Once a vacuum pump's motor has been wound, each stator slot is still open towards the bore. This part closes it, so that no wire can reach the tooth tips' edges or spring out.

- The slot is 14 mm deep, with a 2.5 mm mouth. It is already lined with 0.25 mm paper, whose two lips lie under the tooth tips, one on each side of the mouth.
- Behind the lips the lined slot is 10.1 mm wide, and its sides spread by 15° each.
- The lining is 53 mm long, including 1.5 mm beyond the stack at either end.
- The part goes in endwise, between lips and wires. The wires lie close behind, so it may take little height.
- It must insulate a 183 V winding at about 100 °C, and stay put while epoxy is poured in under vacuum.
- Yearly quantity: 12,000, twelve to a motor.

A flat strip is enough here, because the lining's lips already form a ledge to hold it. It is as wide as the lined slot, 10.1 mm at the lips, and so laps each lip by about 3.6 mm inside its rounded corners. A wire would have to get round that overlap to reach iron. Its length of 53 mm matches the lining, which leaves no open mouth at the ends.

Aramid paper insulates, stands the heat and is bonded by the epoxy once that has set. While the epoxy is still liquid, friction holds the strip, which fits closely between the lining's sides and is caught between lips and wires. So nothing else has to fasten it. I made it 0.5 mm thick, twice the lining. Bending stiffness rises with the cube of thickness, so it is eight times as stiff as a strip of lining paper, which helps when it is pushed 53 mm along a full slot. It still takes only 0.5 of the slot's 14 mm depth.

The strips are cut on a steel-rule die and need no folding.

CAD program (CadQuery, mm):

```python
"""Slot wedge."""

from math import cos, radians, tan
import cadquery as cq

STACK_L = 50
SLOTS = 12
TOOTH_W = 8.5
TOOTH_ANGLE = 180 / SLOTS  # of the first tooth; the first slot lies on the X axis
SLOT_R = (36, 50)
SLOT_CORNER_R = (0.5, 1.25)
SLOT_LINER_T = 0.25
WEDGE_R, WEDGE_T = SLOT_R[0] + SLOT_LINER_T, 0.5
FORMER_T = 1.5


def slot_half_width(r, lining=0):
    """Half the width, at radius r, of a slot between teeth of even width, less the lining on that side."""
    lean = radians(TOOTH_ANGLE)
    return r * tan(lean) - (TOOTH_W / 2 + lining) / cos(lean)


def make_slot_wedge():
    """Pushed in behind the liner's lips after winding: it shuts the slot's mouth, and laps each lip by 3.6. Origin on the motor's axis."""
    inner, outer = ((r, slot_half_width(r, SLOT_LINER_T)) for r in (WEDGE_R, WEDGE_R + WEDGE_T))
    return (
        cq.Workplane("XY")
        .polyline([(inner[0], -inner[1]), (outer[0], -outer[1]), outer, inner])
        .close()
        .extrude(STACK_L + 2 * FORMER_T)
        .edges("|Z")
        .edges("<X")
        .fillet(SLOT_CORNER_R[0] - SLOT_LINER_T)
    )


result = make_slot_wedge().translate((0, 0, -FORMER_T))
```
